Please do the front half of a small camera's housing. It tilts in a fork, and the datum is the middle of the tilt axis, x along that axis, the lens looking toward -y.

The rear half carries the camera and meets yours on the plane y = 0. Four 2.2 mm tapping screws come through it at x = ±11, z = ±20 and reach 6 mm past that plane. The lens is 20 mm across and its front rim is at y = -28. The camera's body is 24 wide and 26 high, back from y = -18. A glass window, 38 mm across and 1.5 thick, goes in front, protected from scratches when the camera is set down on its face.

On the axis, leave room for a 23 mm motor from x = 16 to 30, and a 4 mm pin from x = -30 to -23.5. The fork's inner faces are at x = ±30.5. Nothing may reach beyond 41 mm from the centre. Dust and spray; 100 a year.

The shell protects glass and lens, while the rear half carries the weight. So it can be thin: 1.6 mm of PA12, printed from nylon powder, which needs no tool for 100 a year.

It is the front of a 58 mm ball, which turns easily between the fork's faces, with a 44 mm bezel out to y = -31. The bezel's corner lies 37 mm from the centre, inside the limit. The glass is bonded in a 38.2 mm pocket, 2 mm deep, so its face lies 0.5 mm below the rim and doesn't touch a table. Behind it a 22 mm opening clears the lens, which stays 1 mm from the glass.

Four posts take the screws in 1.8 mm holes, 7 mm deep, for 6 mm of thread. On the axis, half a 24 mm cup clears the motor, and half a 4.1 mm bore closes round the pin. A fine groove runs round the bezel.

The part in OpenSCAD (millimetres):

```openscad
// Camera front shell.

$fn = 96;

BOND = 0.1;  // play of a bonded seat
GMOTOR_L = 14;
CUP_BORE = 24;
YOKE_IN = 30.5;
YOKE_OUT = 37.5;
BALL_D = 58;
SHELL_T = 1.6;
BEZEL_D = 44;
BEZEL_FRONT = 31;
GLASS = [38, 1.5];
BOSS_D = 26;
BEZEL_RECESS = 0.5;
LENS_RING = [26, 0.4];
BEZEL_SEAM = 4.5;
SEAM = [0.6, 0.3];
CAMERA_LENS = [20, 8];
SHELL_SCREWS = [for (x = [-11, 11], z = [-20, 20]) [x, z]];
IDLER = [4, 9, 4];  // 684 bearing
IDLER_SUNK = 2;
IDLER_PIN_L = 12;
IDLER_LEAD = 0.3;

IDLER_X = YOKE_OUT - IDLER_SUNK;
BOSS_X = YOKE_IN - 0.5;
TILT_FOOT = BOSS_X - GMOTOR_L;
IDLER_GRIP = BOSS_X - IDLER_X + IDLER_PIN_L;

eps = 0.01;
ARC_STEPS = 8;

// A cylinder from a point along +x.
module rod_x(d, x, length) {
    translate([x, 0, 0]) rotate([0, 90, 0]) cylinder(d = d, h = length);
}

// A cylinder from a point along +y.
module rod_y(d, at, length) {
    translate(at) rotate([-90, 0, 0]) cylinder(d = d, h = length);
}

// The front half of a boss along +x.
module boss(x, length) {
    translate([x, 0, 0]) rotate([0, 90, 0]) linear_extrude(length)
        intersection() {
            circle(d = BOSS_D);
            translate([-BOSS_D, -2 * BOSS_D]) square(2 * BOSS_D);
        }
}

module countersink_x(d, x) {
    translate([x - eps, 0, 0]) rotate([0, 90, 0])
        cylinder(r1 = d / 2 + eps, r2 = 0, h = d / 2 + eps);
}

// A fine groove round a body of revolution, in its profile.
module seam(d, at) {
    width = SEAM[0];
    depth = SEAM[1];
    translate([d / 2 - depth, at]) square([depth + 1, width]);
}

// A bore from the front of the bezel, in its profile.
module front_bore(d, depth) {
    translate([-eps, -BEZEL_FRONT - eps]) square([d / 2 + eps, depth + eps]);
}

// Half profile of the ball with its bezel; the lens looks along -y.
// With a wall it is the cavity, which runs out through the open back.
module camera_body(wall) {
    r = BALL_D / 2 - wall;
    bezel = BEZEL_D / 2 - wall;
    start = -acos((bezel + 1.5) / r);
    front = r * sin(start);
    polygon(concat(
        [[0, 2 * wall - BEZEL_FRONT],
         [bezel - 1, 2 * wall - BEZEL_FRONT],
         [bezel, 1 + wall - BEZEL_FRONT],
         [bezel, front - 3]],
        [for (i = [0 : ARC_STEPS])
            let (a = start * (1 - i / ARC_STEPS))
            [r * cos(a), r * sin(a)]],
        [[r, wall], [0, wall]]
    ));
}

module camera_shell() {
    rotate([-90, 0, 0]) rotate_extrude() difference() {
        camera_body(0);
        camera_body(SHELL_T);
        seam(BEZEL_D, BEZEL_SEAM - BEZEL_FRONT);
        front_bore(GLASS[0] + 2 * BOND, GLASS[1] + BEZEL_RECESS);
        front_bore(LENS_RING[0], GLASS[1] + BEZEL_RECESS + LENS_RING[1]);
        front_bore(CAMERA_LENS[0] + 2, 8);
    }
}

difference() {
    union() {
        camera_shell();
        boss(TILT_FOOT + 4, GMOTOR_L - 4);
        boss(-BOSS_X, IDLER_GRIP);
        for (s = SHELL_SCREWS) {
            rod_y(6, [s[0], -7.5, s[1]], 7.5, $fn = 32);
            rod_y(5, [s[0], -14, s[1] * 0.98], 8, $fn = 32);
        }
    }
    rod_x(CUP_BORE, TILT_FOOT, BALL_D);
    rod_x(IDLER[0] + BOND, -BOSS_X - eps, IDLER_GRIP + 2 * eps, $fn = 48);
    countersink_x(IDLER[0] + BOND + 2 * IDLER_LEAD, -BOSS_X, $fn = 48);
    for (s = SHELL_SCREWS)
        rod_y(1.8, [s[0], -7, s[1]], 7 + eps, $fn = 24);
}
```
